One piece should form all 20 keys of a toy's remote and close the contacts under them. It lies on the circuit board, under a cover panel.

From the panel's centre, in mm, each key must bridge a pair of pads at:
- (±31.8, 9.5), (±31.8, 20.8), (±31.8, −1.8)
- (±45.0, 9.5), (±18.6, 9.5)
- (±27.5, −12)
- (0, 15.2), (0, 4.8), (0, −11.8)
- (0, −21.7), (±18.3, −21.7), (±36.6, −21.7)

The panel shows 110 × 59.5. Its underside is 1.2 above the board and its top 3.8 above. Its holes will be cut to your keys. Pegs, 4 across, stand at x = ±58.8. The contacts carry only logic current.

Small fingers must find the keys by feel, and spilt drinks shouldn't reach the board easily. 100,000 a year.

Separate keys with springs would mean forty small pieces and open gaps. A silicone mat gives keys, return springs and a seal in one pressing. The keys stand on a sheet 112.6 × 62.1 mm, 1.2 thick, which fills the space under the panel and clears the pegs by 0.5 mm.

Each key hangs in a web 0.8 mm wide and 0.3 thick, its underside 0.9 mm above the board. Silicone doesn't conduct, so a carbon pill, 3 mm across and 0.5 thick, is moulded under each key. That leaves 0.4 mm of travel before the pill bridges its pads. The web stretches over that distance and lifts the key again.

In closed pockets, the air under the keys has no way out. Pressing a plain bar takes 48 of the 119 mm³ in its pocket, which adds up to 8 N if none leaks: too stiff for small fingers. So grooves 2 mm wide and 0.3 mm deep in the sheet's underside join all the pockets to each other. Together these hold 3040 mm³ of air, and a press then adds only 0.2 N on a bar and 0.5 N on an arrow, the largest key. The grooves stay 8 mm or more from the sheet's edge, where a drink could enter.

The keys rise to 4.8 mm, 1 mm above the panel, so fingers find them. Their outlines differ: arrow shapes and side keys surround a middle key in each group, and plain bars form the lower row. The sheet runs unbroken between them, so a spill through the panel's holes lands on it and not on the board. The panel doesn't squeeze the sheet, so some can still creep to the sheet's edge and down to the board there.

The part in build123d (millimetres):

```python
"""Key mat."""

from functools import cache
from math import acos, radians, tan
from build123d import *

WALL = 2
REMOTE = (145, 89, 25.5)
PANEL, PANEL_T, MAT_T, KEY_HIGH = (110, 59.5), 1.6, 1.2, 1
KEY_WEB = (0.8, 0.3)
AIR_GROOVE = (2, 0.3)  # between the pockets under the keys: wide, deep
CLUSTER = (31.8, 9.5)
ARROW_KEY, SIDE_KEY = [(7.6, 7), (12.3, 11.6), (11.8, 15)], [(8, -4.3), (13.6, -9.8), (18, -5.8), (18, 5.8), (13.6, 9.8), (8, 4.3)]
MIDDLE_KEYS = [[(10.4, 11), (10.4, 14.5), (7.4, 20)], [(0, -1.2), (9.3, 3), (9.3, 8.8)], [(6.8, -15.4), (10, -11), (10, -8.6)]]
SMALL_KEY, VOLUME_KEY_AT, KEY_ROW_Y, KEY_PITCH = (15, 6.8), (27.5, -12), -21.7, 18.3
REMOTE_BOARD = (124, 70, 1.2)
REMOTE_BOARD_Z = 20.1


def both(points):
    """A symmetric outline from its right half, given from bottom to top."""
    return [*points, *[(-x, y) for x, y in reversed(points) if x]]


def flipped(points):
    return [(-x, y) for x, y in reversed(points)]


def oblong(width, height, x=0, y=0):
    return [(x + a * width / 2, y + b * height / 2) for a, b in ((-1, -1), (1, -1), (1, 1), (-1, 1))]


def grown(points, by):
    """The counter-clockwise polygon with each side moved outward."""
    out = []
    for p, q, r in zip([points[-1], *points], points, [*points[1:], points[0]]):
        a, b = ((Vector(*t) - Vector(*s)).normalized() for s, t in ((p, q), (q, r)))
        out.append((q[0] + by * (a.Y + b.Y) / (1 + a.dot(b)), q[1] - by * (a.X + b.X) / (1 + a.dot(b))))
    return out


def outline(points, z, radius=0):
    """A closed polygon at height z, its corners rounded as far as its sides allow."""
    if not radius:
        return Wire.make_polygon([(x, y, z) for x, y in points])
    corners, arcs = [Vector(x, y, z) for x, y in points], []
    for p, q, r in zip([corners[-1], *corners], corners, [*corners[1:], corners[0]]):
        a, b = (p - q).normalized(), (r - q).normalized()
        run = min(radius / tan(acos(a.dot(b)) / 2), 0.42 * (p - q).length, 0.42 * (r - q).length)
        arcs.append(Edge.make_tangent_arc(q + a * run, -a, q + b * run))
    return Wire([e for arc, after in zip(arcs, [*arcs[1:], arcs[0]]) for e in (arc, Edge.make_line(arc @ 1, after @ 0))])


def prism(points, z0, z1, draft=0, radius=0):
    """The outline at z0, carried to z1; a positive draft narrows it on the way."""
    if not draft:
        return Solid.extrude(Face(outline(points, z0, radius)), (0, 0, z1 - z0))
    return Solid.make_loft([outline(points, z0, radius), outline(grown(points, -abs(z1 - z0) * tan(radians(draft))), z1, radius)], ruled=True)


def moved(points, x, y):
    return [(a + x, b + y) for a, b in points]


def remote_keys():
    arrow, keys = both(ARROW_KEY), [both(k) for k in MIDDLE_KEYS]
    for s in (1, -1):
        cluster = [oblong(11.6, 9.6), arrow, [(-x, -y) for x, y in arrow], SIDE_KEY, flipped(SIDE_KEY)]
        keys += [*[moved(k, s * CLUSTER[0], CLUSTER[1]) for k in cluster], oblong(*SMALL_KEY, s * VOLUME_KEY_AT[0], VOLUME_KEY_AT[1])]
    return [*keys, *[oblong(*SMALL_KEY, k * KEY_PITCH, KEY_ROW_Y) for k in range(-2, 3)]]


def air_grooves():
    """They join all the keys' pockets: along the lower row, up from it, and across each cluster. Each ends in a pocket, well inside the mat's edge."""
    wide, (x, y) = AIR_GROOVE[0], CLUSTER
    top = y + 9  # in the pockets of the uppermost keys
    return [oblong(4 * KEY_PITCH, wide, 0, KEY_ROW_Y), *[oblong(wide, top - KEY_ROW_Y, k * x, (top + KEY_ROW_Y) / 2) for k in (-1, 0, 1)],
            *[oblong(26, wide, s * x, y) for s in (1, -1)]]


MAT_Z = REMOTE_BOARD_Z + REMOTE_BOARD[2]
PANEL_FLANGE = REMOTE[2] - WALL - MAT_Z - MAT_T


@cache
def make_key_mat():
    """Each key hangs in a thin web, clear of the board, and is moulded onto a carbon pill, which bridges two pads."""
    top, underside = MAT_T + PANEL_FLANGE + PANEL_T + KEY_HIGH, MAT_T - KEY_WEB[1]
    with BuildPart() as mat:
        add([prism(grown(oblong(*PANEL), 1.3), 0, MAT_T, 0, 6), *[prism(k, 0, top, 0, 1) for k in remote_keys()]])
        add([prism(grown(k, KEY_WEB[0]), 0, underside, 0, 1 + KEY_WEB[0]) for k in remote_keys()], mode=Mode.SUBTRACT)
        add([prism(points, -1, AIR_GROOVE[1]) for points in air_grooves()], mode=Mode.SUBTRACT)  # a pressed key's air spreads to the other pockets
    return mat.part


result = make_key_mat()
```
